Please design the long member of a flapping microrobot's frame. Two of them, one above and one below a soft muscle, tie the frame's two ends together.

Datum: the middle of the piece, x along it, y to the rear. At each end it takes three tenons, all from 0.16 mm sheet. Two are 0.7 mm long in x, centred at x = ±5.75, y = −1.1 and y = +0.605. The third is 0.7 mm long in y, centred at x = ±5.65, y = −0.2475. All are glued and need 0.01 mm a side.

A 0.18 mm thread crosses the piece at x = 0, runs down both edges and holds the muscle's middle. It mustn't creep along x. The muscle stretches the frame with up to 0.36 N, shared by the two members, 400 times a second. The whole robot has to fly, so each milligram counts. We need 80 a year.

The load is small and the mass budget is tight, so I start from thin, stiff sheet: carbon laminate, 0.16 mm, outer fibres along x, cut by laser.

Between its ends the rail is 2.2 mm wide with two slots, each 4.55 × 1.0 mm. They save about 2 mg (2 × 4.3 mm² × 0.16 mm × 1.55 mg/mm³). What remains is 1.2 × 0.16 = 0.19 mm², so 0.18 N gives under 1 MPa.

The tenons need more width than that, so each end widens into a round head of 1.7 mm radius. It leaves about 0.14 mm of carbon outside the outermost mortise corner. Mortises are 0.72 × 0.18 mm, which is the tenon plus the glue gap.

At mid-length a pair of horns stands 0.45 mm out from each edge. The 0.24 mm gap between them takes the thread and stops it from creeping. Each head also has an open notch at its end, 0.18 mm wide and about 0.45 mm deep.

The part in FreeCAD (millimetres):

```python
"""Rail."""

import math

import FreeCAD as App
import Part
from FreeCAD import Vector

GLUE = 0.01  # a cyanoacrylate bond line; the fits need an ultraviolet laser, which holds this
FRAME_SHEET = 0.16
MORTISE = FRAME_SHEET + 2 * GLUE
FRAME_LENGTH = 13.6
RAIL_WIDTH = 2.2
HEAD_START, HEAD_RADIUS, HEAD_CORNER = 5.25, 1.7, 0.3
NOTCH_Y, NOTCH_DEPTH = -0.4, 0.5  # an open slot in each head
RAIL_SLOT_START, RAIL_SLOT_END, RAIL_SLOT_WIDTH = 0.55, 5.1, 1.0
HORN_GAP, HORN_ROOT, HORN_TIP, HORN_REACH = 0.24, 0.45, 0.2, 0.45
FRONT_POST_Y = -1.1
TENON = 0.7
TENON_X = 5.75
WEB_X = 5.65
FACE_SHEET, FLEXURE_FILM = 0.09, 0.025
BOND_PLY = 0.0125  # with the line above, the plies of the wing drive's laminate; the rear tenon's post is glued to its back
FACE_OFFSET = FLEXURE_FILM / 2 + BOND_PLY + FACE_SHEET / 2
LAMINATE = 2 * FACE_OFFSET + FACE_SHEET
CRANK = 0.4  # from the muscle's axis back to the middle of that laminate
REAR_POST_Y = CRANK + LAMINATE / 2 + GLUE + FRAME_SHEET / 2
WEB_Y = (FRONT_POST_Y + REAR_POST_Y) / 2

BOTTOM = -FRAME_SHEET / 2


def point(x, y):
    return Vector(x, y, BOTTOM)


def arc(a, b, c):
    return Part.Arc(point(*a), point(*b), point(*c)).toShape()


def extrude(edges):
    return Part.Face(Part.Wire(edges)).extrude(Vector(0, 0, FRAME_SHEET))


def opening(x, y, length, width):
    return Part.makeBox(length, width, FRAME_SHEET, point(x - length / 2, y - width / 2))


# The head's round corners touch its flat side and its rim
head_x = FRAME_LENGTH / 2 - HEAD_RADIUS
corner_x = HEAD_START + HEAD_CORNER
corner_y = math.sqrt((HEAD_RADIUS - HEAD_CORNER) ** 2 - (corner_x - head_x) ** 2)
angle = math.atan2(corner_y, corner_x - head_x)
middle = (angle + math.pi) / 2
rim = (head_x + HEAD_RADIUS * math.cos(angle), HEAD_RADIUS * math.sin(angle))
bend = (corner_x + HEAD_CORNER * math.cos(middle), corner_y + HEAD_CORNER * math.sin(middle))
flat = (HEAD_START, corner_y)

inner, edge = HORN_GAP / 2, RAIL_WIDTH / 2
horn = [(inner + HORN_ROOT, edge), (inner + HORN_TIP, edge + HORN_REACH), (inner, edge + HORN_REACH)]
side = [flat, (HEAD_START, edge), *horn, (inner, edge), (0, edge)]
side += [(x, -y) for x, y in reversed(side)]

outline = [
    arc((rim[0], -rim[1]), (FRAME_LENGTH / 2, 0), rim),
    arc(rim, bend, flat),
    *Part.makePolygon([point(x, y) for x, y in side]).Edges,
    arc((flat[0], -flat[1]), (bend[0], -bend[1]), (rim[0], -rim[1])),
]

r = RAIL_SLOT_WIDTH / 2
x1, x2 = RAIL_SLOT_START + r, RAIL_SLOT_END - r
slot = [
    Part.LineSegment(point(x1, -r), point(x2, -r)).toShape(),
    arc((x2, -r), (RAIL_SLOT_END, 0), (x2, r)),
    Part.LineSegment(point(x2, r), point(x1, r)).toShape(),
    arc((x1, r), (RAIL_SLOT_START, 0), (x1, -r)),
]

half = extrude(outline).cut([
    extrude(slot),
    opening(TENON_X, FRONT_POST_Y, TENON + 2 * GLUE, MORTISE),
    opening(TENON_X, REAR_POST_Y, TENON + 2 * GLUE, MORTISE),
    opening(WEB_X, WEB_Y, MORTISE, TENON + 2 * GLUE),
    opening(FRAME_LENGTH / 2, NOTCH_Y, 2 * NOTCH_DEPTH, MORTISE),
])
rail = half.fuse(half.mirror(Vector(0, 0, 0), Vector(1, 0, 0))).removeSplitter()

result = rail
Part.show(result)
```
